A cast lid closes the wiring room of each drive, and the joint must keep out hosed water to IP65. Fitters open it for repairs. We need 400 seals a year.

Both faces are flat castings. Taking the rim's centre as datum, it measures 143 × 88 mm outside, with 7 mm corner radii. The room's opening is 132 × 76 mm, less a 9 × 9 mm post in each corner with its inner corner rounded 4.5 mm. Four M5 screws pass through these posts, spaced 126 × 72 mm.

Each screw clamps the lid on a steel spacer, 8 mm across and 2 mm thick, so the closed gap is always 2 mm. The room is vented, so no pressure builds up across the seal.

With no pressure to hold and two cast faces to follow, a soft seal does better than a hard one. I use closed-cell foam, 3 mm thick. The spacers stop the lid at 2 mm, so the foam is squeezed by a third whatever the fitter's torque.

It covers the whole rim: 5.5 mm wide along the ends and 6 mm along the sides, widening over the corner posts. Being one closed frame, it has no joint to leak and can only be laid in the right place.

The four holes are 8 mm, the size of the spacers, so the foam holds them while the lid goes on. At least 2 mm of foam stays between hole and room. A steel-rule die cuts outline, window and holes from sheet in one stroke.

CAD program (build123d, mm):

```python
"""Gearbox gasket. The rim's centre lies at x = 20, y = 0."""

import math
from build123d import *

GEARBOX_Y = (-52, 92)
GEARBOX_W = 88
GEARBOX_WALL = 6
GEARBOX_CORNER = 7
LID_INSET = 8
FOAM_T = 3
LID_SPACER = (5.3, 8)


def contour(corners):
    """A closed outline as (point, middle of the arc that reaches it or None). A corner's third number is a chamfer or, if negative, a radius."""
    out = []
    for before, corner, after in zip(corners[-1:] + corners, corners, corners[1:] + corners[:1]):
        here, size = Vector(corner[:2]), corner[2] if len(corner) > 2 else 0
        if not size:
            out.append((here, None))
            continue
        back, on = (Vector(before[:2]) - here).normalized(), (Vector(after[:2]) - here).normalized()
        half = math.radians(back.get_angle(on)) / 2
        reach = size if size > 0 else -size / math.tan(half)
        middle = None if size > 0 else here + (back + on).normalized() * -size * (1 / math.sin(half) - 1)
        out += [(here + back * reach, None), (here + on * reach, middle)]
    return out


def shape(corners, plane=Plane.XZ):
    """The face inside an outline; on the default plane a corner is (radius, height)."""
    points = contour(corners)
    with BuildSketch(plane) as sketch:
        with BuildLine():
            for (start, _), (end, middle) in zip(points[-1:] + points, points):
                if middle is not None:
                    ThreePointArc(start, middle, end)
                elif (end - start).length > 1e-6:
                    Line(start, end)
        make_face()
    return sketch.sketch


def turn(corners, mode=Mode.ADD, plane=Plane.XY):
    """Revolves an outline about the plane's normal."""
    return revolve(shape(corners, Plane(plane.origin, plane.x_dir, -plane.y_dir)), Axis(plane.origin, plane.z_dir), mode=mode)


def band(inner, outer, low, high, edge=0):
    return [(inner / 2, low, edge * bool(inner)), (outer / 2, low, edge), (outer / 2, high, edge), (inner / 2, high, edge * bool(inner))]


def oblong(left, right, low, high, radius=0):
    return [(left, low, -radius), (right, low, -radius), (right, high, -radius), (left, high, -radius)]


def sink(plane, points, corners):
    """Cuts a round hollow at each point of a plane that faces out of the part."""
    with BuildPart() as cutter:
        turn(corners)
    add([plane.location * Pos(*point) * cutter.part for point in points], mode=Mode.SUBTRACT)


def hole(plane, points, diameter, depth, above=1):
    sink(plane, points, band(0, diameter, -depth, above))


GEARBOX_LID_SCREWS = [(y, way * (GEARBOX_W / 2 - LID_INSET)) for y in (GEARBOX_Y[0] + LID_INSET + 1, GEARBOX_Y[1] - LID_INSET - 1) for way in (-1, 1)]


def room_outline(left, right, half, wall, post):
    """The inside of a box whose corners hold screws."""
    left, right, half = left + wall, right - wall, half - wall
    corners = [(left, post - half, -2), (left + post, post - half, -post / 2), (left + post, -half, -2), (right - post, -half, -2), (right - post, post - half, -post / 2), (right, post - half, -2)]
    return corners + [(x, -y, r) for x, y, r in reversed(corners)]


GEARBOX_ROOM = room_outline(*GEARBOX_Y, GEARBOX_W / 2, GEARBOX_WALL, LID_INSET + 1)
GEARBOX_PLAN = oblong(GEARBOX_Y[0] + 0.5, GEARBOX_Y[1] - 0.5, -GEARBOX_W / 2, GEARBOX_W / 2, GEARBOX_CORNER)
plan = GEARBOX_PLAN
room = GEARBOX_ROOM
screws = GEARBOX_LID_SCREWS

with BuildPart() as gasket:
    extrude(shape(plan, Plane.XY), FOAM_T, dir=(0, 0, 1))
    extrude(shape(room, Plane.XY), FOAM_T, dir=(0, 0, 1), mode=Mode.SUBTRACT)
    hole(Plane.XY.offset(FOAM_T), screws, LID_SPACER[1], FOAM_T + 1)

result = gasket.part
```
